We need 1,600 small posts a year, 16 for each multirotor. Fourteen hold the hub's two plates exactly 20 mm apart, twelve of them beside the arms. The other two set the gap of a clamp round an arm, also 20 mm.

Measured from the post's axis and lower end: an M3 screw enters each end on the axis, through a 3.2 mm hole in the part it holds, and reaches 5 to 6.5 mm into the post. The flat side of an arm stands 3.5 mm from the axis along the full height. Take 330 N of pull or push on one post, which is the whole reaction at an arm's outer bolt with both its rotors at full thrust. The aircraft vibrates and is used outdoors.

At this number a plain round post, turned from 6061-T6 bar, is the simplest piece that holds a length and takes a thread at both ends.

The diameter is 6 mm. The arm's side would allow just under 7, so 0.5 mm stays free. Six millimetres also gives a shoulder round the 3.2 mm screw holes. At the threaded ends the section is π/4 x (6² − 3²) = 21 mm², so 330 N makes 16 MPa, which is little for this alloy.

One 2.5 mm core hole runs right through, so there are no blind holes to clear of chips. Each end is tapped 8 mm deep, which leaves at least 1.5 mm of thread beyond the longest screw. The post is the same both ways up. A 0.3 mm chamfer breaks the outer edges so that the ends sit flat.

The part in CadQuery (millimetres):

```python
"""Hub post."""

import cadquery as cq

M3 = 3
M3_CORE = 2.5
TAP_DEPTH = 8
POST_D = 6
BREAK = 0.3
ARM = 20
d = POST_D
length = ARM
bore = M3_CORE
tapped = TAP_DEPTH

post = (
    cq.Workplane("XY")
    .circle(d / 2)
    .extrude(length)
    .edges("%CIRCLE")
    .chamfer(BREAK)
    .faces(">Z")
    .workplane()
    .hole(bore)
)
if tapped:
    for end in (">Z", "<Z"):
        post = post.faces(end).workplane().hole(M3, tapped)

result = post
```
